Two folding blades of a drone's propeller hang on this part, which sits on the motor. Datum: the motor's flat top and its axis.

- Centring: the shaft's head, 11.98 mm across and 4 mm high.
- Motor: M3 threads at (±3.5, ±10.5).
- Blades: each turns on an 8.04 mm pin at (±21, 0), pressed in from below. The pin's head, 11 mm across and 1.5 mm thick, must not touch the motor.
- A strap above the blades holds the pins' other ends, so each blade's pull of 1.8 kN is shared about equally. A 16 mm washer, 0.5 mm thick, lies between this part and each blade, whose root is 6 mm thick.
- Both pivots must be equally far from the axis, or the propeller shakes at 6,400 rpm.
- Torque 2.1 N m; rain and pesticide.
- Quantity: 4,000 a year.

Balance asks for exact holes and the rest can be plain, so the hub is a flat blank, laser-cut from 6 mm aluminium 6061-T6. The 12 mm centring bore and both 8 mm pivot holes are then drilled, bored and reamed in one set-up, which keeps the pivots equally far from the axis. A reamer only follows the hole it finds, so none of the three is laser-cut.

Each pivot hole has a recess below, 12 mm across and 1.6 mm deep, so the pin's head lies 0.1 mm clear of the motor. That leaves 4.4 mm for the press fit. Half the blade's pull bears on it: 900 / (8 x 4.4) = 26 MPa.

The outline is 29 mm wide at the middle, round the motor screws, and tapers to 12 mm at the ends. Beside a pivot hole about 61 mm² are left, so 900 N give 15 MPa. If the strap carried nothing, it would be 30 MPa, still far below yield, but the pin would tilt in its hole. The pull acts at the blade's middle, 5.7 mm above the middle of the press fit, so the hole's upper edge would bear 1800 / (8 x 4.4) + 6 x 1800 x 5.7 / (8 x 4.4²) = about 450 MPa. A pin hole in 6061-T6 yields at about 390 MPa where it lies two diameters from the edge, and at less here, 9.5 mm from the hub's end, so the propeller must never turn without its strap.

The part in CadQuery (millimetres):

```python
"""Propeller hub."""

import cadquery as cq

M3_CLEAR = 3.4
HUB_THICK, HUB_PILOT, HUB_SCREWS, PIVOT_R, PIVOT_D = 6, 12, [(x, y) for x in (-3.5, 3.5) for y in (-10.5, 10.5)], 21, 8
PIN_HEAD_D = 11
PIN_HEAD = 1.5


def both_sides(half):
    """A whole outline from its half at positive y."""
    return [*half, *[(x, -y) for x, y in reversed(half)]]


PIVOTS = [(-PIVOT_R, 0), (PIVOT_R, 0)]
PIN_SEAT_D, PIN_SEAT = PIN_HEAD_D + 1, PIN_HEAD + 0.1

hub = (
    cq.Workplane("XY")
    .polyline(both_sides([(PIVOT_R + 9.5, 6), (8, 14.5), (-8, 14.5), (-PIVOT_R - 9.5, 6)]))
    .close()
    .extrude(HUB_THICK)
    .edges("|Z")
    .fillet(5)
)
hub = hub.faces(">Z").workplane(origin=(0, 0, 0)).hole(HUB_PILOT)
hub = hub.faces(">Z").workplane(origin=(0, 0, 0)).pushPoints(HUB_SCREWS).hole(M3_CLEAR)
hub = hub.faces("<Z").workplane(origin=(0, 0, 0)).pushPoints(PIVOTS).cboreHole(PIVOT_D, PIN_SEAT_D, PIN_SEAT)

result = hub
```
